- Job: join two rows of D cells at one end of a plastic cell box, so that all four cells are in series.
- Datum: the box's front face (z 0) and the inner face of its end wall (x 0), midway between the rows; x points outward, away from the cells.
- Cell axes: y ±17.5, z −19.7. One row meets the contact with its plus cap; the other presses on it through a coil spring, 11 mm across, that is soldered on. Each row pushes with about 17 N.
- At each row, the box's front wall has a slot beside the end wall, 14.6 mm wide and reaching 18 mm inward. The end wall backs the contact; at each slot its front edge is cut back 0.6 mm outward, 1 mm deep, to clear the inside of a bend.
- Two bosses on the front face take 2.9 mm screws at x 6.5, y ±17.5.
- Current: 2.8 A at most.
- Indoors and garden use, dry; must not tarnish at the cells.
- One per machine, 30,000 a year.

The contact needs little strength, because the wall behind it takes the cells' 17 N. It needs to conduct, to take solder and to resist tarnish, so it is brass strip, stamped and bent, with nickel plating.

The strip is 0.5 mm thick. Two fingers, 14 mm wide, pass through the slots and reach 27 mm down the end wall, past the cells' axes at 19.7 mm. A common foot lies on the front face and joins them. At its narrowest the foot is 9 mm wide less a 3.3 mm screw hole, but between the holes the full 9 × 0.5 mm carries the current. The whole path has about 1 mΩ, so 2.8 A loses about 3 mV.

The foot reaches 11 mm out, to take both screws at 6.5 mm. Each finger has one right-angle bend with an inner radius of 0.5 mm, equal to the thickness, which brass bends without cracking. One blank with two bends in line keeps the die simple.

CAD program (FreeCAD, mm):

```python
"""Bridge contact."""

import math

import FreeCAD as App
import Part
from FreeCAD import Vector

CLEAR = 3.3
CELL_PITCH = 35
STRIP, FINGER_WIDE, FINGER_LONG, FOOT_REACH, CONTACT_SCREW = 0.5, 14, 27, 11, 6.5
BRIDGE_ROWS = [-CELL_PITCH / 2, CELL_PITCH / 2]
rows = BRIDGE_ROWS


def bend(radius, y):
    """Quarter arc about (STRIP, -STRIP), from the finger up to the foot."""
    d = radius * math.sqrt(0.5)
    return Part.Arc(
        Vector(STRIP - radius, y, -STRIP),
        Vector(STRIP - d, y, -STRIP + d),
        Vector(STRIP, y, -STRIP + radius),
    ).toShape()


fingers = []
for row in rows:
    y = row - FINGER_WIDE / 2
    inner = Part.makePolygon([
        Vector(STRIP, y, 0),
        Vector(2, y, 0),
        Vector(2, y, STRIP),
        Vector(STRIP, y, STRIP),
    ])
    outer = Part.makePolygon([
        Vector(-STRIP, y, -STRIP),
        Vector(-STRIP, y, -FINGER_LONG),
        Vector(0, y, -FINGER_LONG),
        Vector(0, y, -STRIP),
    ])
    profile = Part.Wire([bend(STRIP, y)] + inner.Edges + [bend(2 * STRIP, y)] + outer.Edges)
    fingers.append(Part.Face(profile).extrude(Vector(0, FINGER_WIDE, 0)))

foot_wide = max(rows) - min(rows) + FINGER_WIDE
foot = Part.makeBox(FOOT_REACH - 2, foot_wide, STRIP, Vector(2, -foot_wide / 2, 0))
corners = [
    e for e in foot.Edges
    if e.CenterOfMass.x > FOOT_REACH - 0.01 and abs(e.Length - STRIP) < 0.01
]
foot = foot.makeFillet(2, corners)
for y in rows:
    foot = foot.cut(Part.makeCylinder(CLEAR / 2, STRIP + 2, Vector(CONTACT_SCREW, y, -1)))

result = foot.multiFuse(fingers).removeSplitter()
Part.show(result)
```
